A buoyancy tank for 200 m has a removable end. Design the flange on the shell's side; with two tanks a year, we need two.

The shell is a 5052 aluminium tube, 500 mm outside and 480 mm inside, and the flange closes its rim. The removable end brings a flat flange of the same outside diameter, with a centring lip 429.7 mm across and 3 mm high. It has four M8 bolts on a 265 mm radius, at 45° to the vertical, whose heads must clear the shell.

An O-ring of 445 mm inside diameter and 7 mm cord seals the joint. Outside pressure is 2.0 MPa, which presses the end on with about 390 kN. The bolts only hold it in air. Expect the rim to be slightly out of true before you machine it.

The sea holds this joint shut, so the flange needs a good face rather than many bolts. I cut the ring from 20 mm 5052 plate, the shell's own alloy, and weld it on. Welding pulls it out of true, so face, recess, groove and holes are all machined afterwards. The spare 3 mm is for facing, which leaves the ring 17 mm thick.

The ring is 500 mm across with a 410 mm bore. Only four small lugs reach further out. They put the bolts 15 mm outside the shell, where their heads clear it, and save a full-width flange.

A 430 mm recess, 3.5 mm deep, centres the other half with 0.15 mm a side. The lip doesn't touch bottom, so the flat faces meet first.

The groove starts at 445 mm, so outside pressure pushes the O-ring against its inner wall. At 5.6 mm deep it squeezes the 7 mm cord by a fifth. About 37,500 mm² of face is left, and 390 kN loads it with only 10 MPa, low even for metal softened by welding.

CAD program (CadQuery, mm):

```python
"""Seal ring, as machined. z (UP here) runs along the tank, from the weld at 0 to the sealing face; the tank's vertical is x."""

import cadquery as cq

METRIC_CLEAR = {8: 9}
TANK_D = 500
TANK_R = TANK_D / 2
SEAL_RING_T = 17
SEAL_RING_BORE = 410
REGISTER_D = 430
REGISTER_H = 3
TANK_SEAL_BORE = 445
TANK_GROOVE_W = 9.5
TANK_GROOVE_DEPTH = 5.6
HEAD_LUG_W, HEAD_LUG_R, HEAD_LUGS = 28, 265, (45, 135, 225, 315)


def tank_flange(thickness):
    """A ring with four lugs that is welded to the rim of shell or head, and faced afterwards."""
    lugs = (
        cq.Workplane("XY")
        .polarArray(HEAD_LUG_R - HEAD_LUG_W / 2, HEAD_LUGS[0], 360, len(HEAD_LUGS))
        .slot2D(2 * HEAD_LUG_W, HEAD_LUG_W)
        .extrude(thickness)
    )
    return (
        cq.Workplane("XY")
        .circle(TANK_R)
        .circle(SEAL_RING_BORE / 2)
        .extrude(thickness)
        .union(lugs)
    )


sealing_face = cq.Workplane("XY", origin=(0, 0, SEAL_RING_T))

register = sealing_face.circle(REGISTER_D / 2).extrude(-(REGISTER_H + 0.5))

groove = (
    sealing_face
    .circle(TANK_SEAL_BORE / 2 + TANK_GROOVE_W)
    .circle(TANK_SEAL_BORE / 2)
    .extrude(-TANK_GROOVE_DEPTH)
)

head_lug_holes = (
    sealing_face
    .polarArray(HEAD_LUG_R, HEAD_LUGS[0], 360, len(HEAD_LUGS))
    .circle(METRIC_CLEAR[8] / 2)
    .extrude(-SEAL_RING_T)
)

result = tank_flange(SEAL_RING_T).cut(register).cut(groove).cut(head_lug_holes)
```
